Under the 2 mm floor of a drone's battery tray, this piece carries a water lance and a hanging fire hose, whose pull at y = 40 reaches 2 kN in hard manoeuvres. Taking y along the lance from the tray's middle and x across it, the lance's clamps are 56 mm wide and sit at y = 0, 80, 158, 214 and 270, on M5 screws at x = ±22 that come from below and reach 5 mm past the clamps inside the tray's area. Upright walls above the floor take the load at x = ±38, y = 0, ±80 and ±132, with M5 screws that reach 5 mm below the floor; electrical units screw down at (±23, ±102/138) M5, (±20, ±8/44) M4 and (0, ±64) M8, and a small radar stands at (±22, 242), on M4 screws that come from below into its own threads. The tray ends at y = ±150; 80 a year.

Screws arrive from both sides, and nuts inside the tray would stand under electrical units. So the rail itself is the nut: a 6 mm plate with tapped holes. Under the tray the clamp screws fill 5 mm of it and don't come through.

The load has only a short way to go, 16 mm sideways from clamp screw to wall screw. Each of the four loaded screws brings 0.5 kN: 8 N m on some 40 mm of plate. At y = 0 one M5 and two M4 holes take 13 mm of that; on the 27 mm left, 162 mm³, it is 49 MPa, about a fifth of the alloy's yield strength. The upright walls do the long-span bending.

In plan it is 430 mm long. Under the tray it is 100 mm wide, to reach the wall screws. Beyond, it carries only clamps and radar, so it narrows to 60 mm and saves weight. A flat outline with many holes suits laser cutting; the threads are drilled and tapped afterwards. 6061-T6 holds them better than soft sheet.

CAD program (CadQuery, mm):

```python
"""Lance rail."""

import cadquery as cq

PARTITION_SCREW_X, PARTITION_SCREWS_Y = 38, (-132, -80, 0, 80, 132)
RAIL_T, RAIL_EDGE = 6, [(50, -146, 8), (50, 146, 20), (30, 184, 20), (30, 284, 8)]
SADDLE_SCREW = 22
SADDLES_Y = (0, 80, 158, 214, 270)
CAMERA_Y = (SADDLES_Y[-2] + SADDLES_Y[-1]) / 2
RADAR_SCREW = 22
CONTACTOR_Y = -120
CONTACTOR_STUD = 14
CONTACTOR_SCREW = (23, 18)
MAIN_FUSE = (42, 20, 8)
INLET_Y = CONTACTOR_Y + CONTACTOR_STUD + MAIN_FUSE[0]
CONVERTER_Y = -26
CONVERTER_SCREW = (20, 18)
CLEAR = {3: 3.4, 4: 4.5, 5: 5.5, 6: 6.6, 8: 9}
BOTH = (1, -1)
FOUR = [(a, b) for a in BOTH for b in BOTH]


def mirrored(corners):
    """The corners, and their mirror image on the way back."""
    return corners + [(-x, y) for x, y in reversed(corners)]


def pair(x, y):
    return [(x, y), (x, -y)]


def grid(x, y, about=(0, 0)):
    return [(about[0] + a * x, about[1] + b * y) for a, b in FOUR]


def both_heads(spots):
    return [(s * x, s * y) for s in BOTH for x, y in spots]


PARTITION_SCREWS = [(s * PARTITION_SCREW_X, y) for s in BOTH for y in PARTITION_SCREWS_Y]
CONTACTOR_SCREWS = both_heads(grid(*CONTACTOR_SCREW, (0, CONTACTOR_Y)))
CONVERTER_SCREWS = both_heads(grid(*CONVERTER_SCREW, (0, CONVERTER_Y)))
INLET_FEET = pair(0, INLET_Y)
SADDLE_SCREWS = [(s * SADDLE_SCREW, y) for y in SADDLES_Y for s in BOTH]
RADAR_SCREWS = [(s * RADAR_SCREW, CAMERA_Y) for s in BOTH]

rail = (
    cq.Workplane("XY")
    .polyline(mirrored([(x, y) for x, y, r in RAIL_EDGE]))
    .close()
    .extrude(RAIL_T)
)
for x, y, r in RAIL_EDGE:
    corners = cq.selectors.BoxSelector((-x - 1, y - 1, -1), (x + 1, y + 1, RAIL_T + 1))
    rail = rail.edges("|Z").edges(corners).fillet(r)

rail = (
    rail.faces(">Z")
    .workplane(origin=(0, 0, RAIL_T))
    .pushPoints(PARTITION_SCREWS + CONTACTOR_SCREWS + SADDLE_SCREWS)
    .hole(5)
    .pushPoints(CONVERTER_SCREWS)
    .hole(4)
    .pushPoints(INLET_FEET)
    .hole(8)
    .pushPoints(RADAR_SCREWS)
    .hole(CLEAR[4])
)

result = rail
```
